The deck closes the top of a small wooden automaton's base and locates everything on it; 20,000 are needed a year. From its centre, with x along its length, it meets four walls below, each with one tab 10 wide, 2.5 thick and 2.5 mm high: two at y = ±33.75 (tab along x, at x = 0) and two at x = ±58.25 (tab along y, at y = 0). A gear motor lies against the underside with its 5.4 mm output at x = -34.5, y = 0, a 4 mm pip 11.25 mm from it towards +x, and two M3 screws 20.5 mm from it towards +x, 17.5 mm apart; its stall torque is 0.04 N m. Above, three table legs stand 21.5 mm from the output at 0, 120 and 240 degrees, with tabs 5 mm radially by 2.5, and two figure legs stand at x = 51, y = ±11.65, with tabs 8 mm along x by 2.5.

One flat plate can locate all of these if every opening is cut in one setting, so it is laser-cut from 2.5 mm plywood, as thick as the wall tabs are high. They end flush.

Each slot is 2.5 mm wide and 0.1 mm shorter than its tab is wide: 9.9, 7.9 or 4.9 mm. The grip is then along the cut edges and doesn't change with the thickness of the sheet.

The motor's openings are loose. The output has an 8 mm hole, 1.3 mm clear all round, so it can't rub. The pip has 4.5 mm and the screws 3.2 mm. The screws take the stall torque, 40 N mm / 17.5 mm = 2.3 N each, and the pip only helps to place the motor.

At 125 x 75 mm, the deck keeps 3 mm of wood outside the end slots and 2.5 mm outside the long walls' slots. These strips are its weakest places while the walls are pressed in. The corners have a 3 mm radius.

The model, in CadQuery:

```python
"""Deck."""

import cadquery as cq

PLY = 2.5
SLOT_W = PLY  # passes the thickest sheet of the lot, which is sanded to +0 -0.1; no grip depends on it
TIGHT = 0.1  # every slot and notch is this much shorter than its tab is wide, so that cut edge grips cut edge
TAB, SHORT_TAB = 10, 5
FOOT_TAB = 8  # under the figure's legs
DECK_L, DECK_W, DECK_R = 125, 75, 3
LONG_WALL_Y, END_WALL_X = 33.75, 58.25
OUTPUT_HOLE, PIP_HOLE, SCREW_HOLE = 8, 4.5, 3.2
MILL_X = -34.5
TABLE_LEGS = 3
TABLE_LEG_R = 21.5
HIP_X = 51
TORSO_W = 20
END_PLAY = 0.4  # between the torso and each limb
LIMB_Y = TORSO_W / 2 + END_PLAY + PLY / 2
GEAR_CENTRES = 11.25  # also the locating pip
FIXING_X = 20.5
FIXING_PITCH = 17.5


def slot(places, length):
    """Cuts the slot for a tab of that width."""
    return places.rect(length - TIGHT, SLOT_W).cutThruAll()


deck = (
    cq.Workplane("XY")
    .box(DECK_L, DECK_W, PLY, centered=(True, True, False))
    .edges("|Z")
    .fillet(DECK_R)
    .faces(">Z")
    .workplane()
)
deck = slot(deck.pushPoints([(0, -LONG_WALL_Y), (0, LONG_WALL_Y)]), TAB)
end_walls = [cq.Location((x, 0, 0), (0, 0, 1), 90) for x in (-END_WALL_X, END_WALL_X)]
deck = slot(deck.pushPoints(end_walls), TAB)
deck = slot(deck.pushPoints([(HIP_X, -LIMB_Y), (HIP_X, LIMB_Y)]), FOOT_TAB)

deck = deck.center(MILL_X, 0)
deck = slot(deck.polarArray(TABLE_LEG_R, 0, 360, TABLE_LEGS), SHORT_TAB)
# The TT gear motor's face: output, locating pip and two fixing holes
deck = (
    deck.pushPoints([(0, 0)])
    .hole(OUTPUT_HOLE)
    .pushPoints([(GEAR_CENTRES, 0)])
    .hole(PIP_HOLE)
    .pushPoints([(FIXING_X, -FIXING_PITCH / 2), (FIXING_X, FIXING_PITCH / 2)])
    .hole(SCREW_HOLE)
)

result = deck
```
